If the drive of a press cylinder overruns backward, this part stops it softly. z = 0 is the floor of its recess, forward positive.

- Recess: 72 mm in diameter, 3 mm deep, with a groove at the floor 1.5 mm wide and 0.6 mm deep. The part must stay in without glue or screws.
- What strikes it: a ball nut's flat steel face, 80 mm in diameter with flats 62 mm apart, and six 11 mm counterbores on a 65 mm circle. At normal rest this face stands at z = 15; first contact must come 2 mm later.
- A turning screw passes through, 36 mm in diameter up to z = 1 and 32 mm beyond.
- Load: 25 kN slowly, or 31 J at 125 mm/s. It may yield 5 mm at most.
- Surroundings: grease, indoors.
- Yearly need: 200.

31 J has to go into a short ring without the force passing what the drive itself can push. If the ring gives 3 mm at 25 kN, it stores ½ × 25 × 3 = 37 J. Cast polyurethane (listed as TPU) of 95 Shore A should do this with 10 mm of free height; the deflection is still to be tested.

The ring is 13 mm long, 3 mm in the recess and 10 mm free, so contact comes at z = 13. Counterbores and flats leave about 1,800 mm² of the nut's face on it, hence 14 MPa at 25 kN. The 44 mm bore clears the screw's collar by 4 mm, room for the ring to bulge inward.

The body is 71.9 mm in diameter. At its rear a bead, 72.8 mm in diameter and 1.3 mm wide, snaps into the groove. Two hundred a year do not pay for a mould, so it is turned from tube.

The part in FreeCAD (millimetres):

```python
"""Rear bumper."""

import FreeCAD as App
import Part
from FreeCAD import Vector

REAR_BUMPER_D, REAR_BUMPER_BORE, REAR_BUMPER_L = 72, 44, 13  # gives 3 of its 10 free mm under the peak thrust, or the drive's 31 J at full speed
BUMPER_PLAY = 0.1
BEAD = 0.4
BEAD_W = 1.3
REAR_BUMPER_OUTSIDE = [(REAR_BUMPER_D + 2 * BEAD, 0), (REAR_BUMPER_D + 2 * BEAD, BEAD_W),
                       (REAR_BUMPER_D - BUMPER_PLAY, BEAD_W), (REAR_BUMPER_D - BUMPER_PLAY, REAR_BUMPER_L)]
REAR_BUMPER_INSIDE = [(REAR_BUMPER_BORE, 0), (REAR_BUMPER_BORE, REAR_BUMPER_L)]


def half_section(outside, inside):
    """The sketch of a turned piece."""
    points = [Vector(d / 2, 0, z) for d, z in outside + inside[::-1]]
    return Part.Face(Part.makePolygon(points + points[:1]))


bumper = half_section(REAR_BUMPER_OUTSIDE, REAR_BUMPER_INSIDE).revolve(Vector(0, 0, 0), Vector(0, 0, 1), 360)

result = bumper
Part.show(result)
```
